Dry nitrogen laid over the liquid in a laboratory bath keeps out moist air. This part leads the gas from a hose at the rear into the tank.

Datum: the axis of a 3.4 mm hole in the hot mounting plate, and that plate's top face.

- The gas must be released inside the tank, whose rim lies 7.8 mm below the datum face.
- Above the plate, the part lies in a bed 3.5 mm wide, 3.2 mm deep at its rear end and closed by the chassis at 23 mm. The bed runs rearward from the hole.
- The control head's rear face is 44 mm behind the hole. Behind it, a 3.2 mm push-on hose needs about 15 mm to grip.
- Nitrogen at 0.1 bar, about 1 L/min.
- Bath at −20 to 200 °C, with vapour of water, glycol or silicone oil.
- 1,500 a year.

One bent tube does the whole job: its rear end is the hose connection and its front end the outlet, with no joint between them.

The outside diameter is 3.2 mm, as the hose and the bed ask. With a 0.5 mm wall the bore is 2.2 mm, and 1 L/min flows through its 3.8 mm² at 4.4 m/s, a small demand on 0.1 bar. I choose 304 stainless, because the lower end stands in hot vapour.

The tube's axis lies 21.4 mm above the plate, so its top is flush with the bed's edge and the chassis holds it down. It reaches 59 mm behind the hole, which leaves 15 mm outside the head for the hose.

A single 90° bend of 7 mm radius, a little over twice the diameter, turns it down through the plate. It ends 4 mm below the tank's rim, so the gas enters the tank and not the gap under the deck. In the plate's 3.4 mm hole, 0.1 mm stays free all round the tube; silicone adhesive fills it, so that no hot vapour rises there toward the control head.

The part in CadQuery (millimetres):

```python
"""Purge tube.

The origin is on the tube's axis at its rear end, 59 mm behind the axis of the plate's hole
and 21.4 mm above the plate's top face. +Y points forward, +Z up.
"""

import cadquery as cq

DECK_Z = 418
DECK_T = 1.5
TANK_GASKET_SET = 3.5
TANK_Z = DECK_Z - DECK_T - TANK_GASKET_SET
PLATE_T = 1.5
HEAD_GASKET_SET = 1.3
PLATE_Z = DECK_Z + HEAD_GASKET_SET
RISER_H = 23
RISER_Z = PLATE_Z + PLATE_T
PURGE_D, PURGE_WALL, PURGE_R, PURGE_END, PURGE = 3.2, 0.5, 7, -181, (-57, -122)
HEAD_Z = RISER_Z + RISER_H
PURGE_TUBE = (PURGE[1] - PURGE_END, HEAD_Z - PURGE_D / 2 - (TANK_Z - 4), PURGE_R, PURGE_D, PURGE_WALL)


def tube(run, drop, radius, d, wall=None):
    """A bent tube or rod that starts at the origin."""
    centre = (
        cq.Workplane("YZ")
        .moveTo(0, 0)
        .lineTo(run - radius, 0)
        .tangentArcPoint((run, -radius), relative=False)
        .lineTo(run, -drop)
    )
    section = cq.Workplane("XZ").circle(d / 2)
    if wall:
        section = section.circle(d / 2 - wall)
    return section.sweep(centre)


result = tube(*PURGE_TUBE)
```
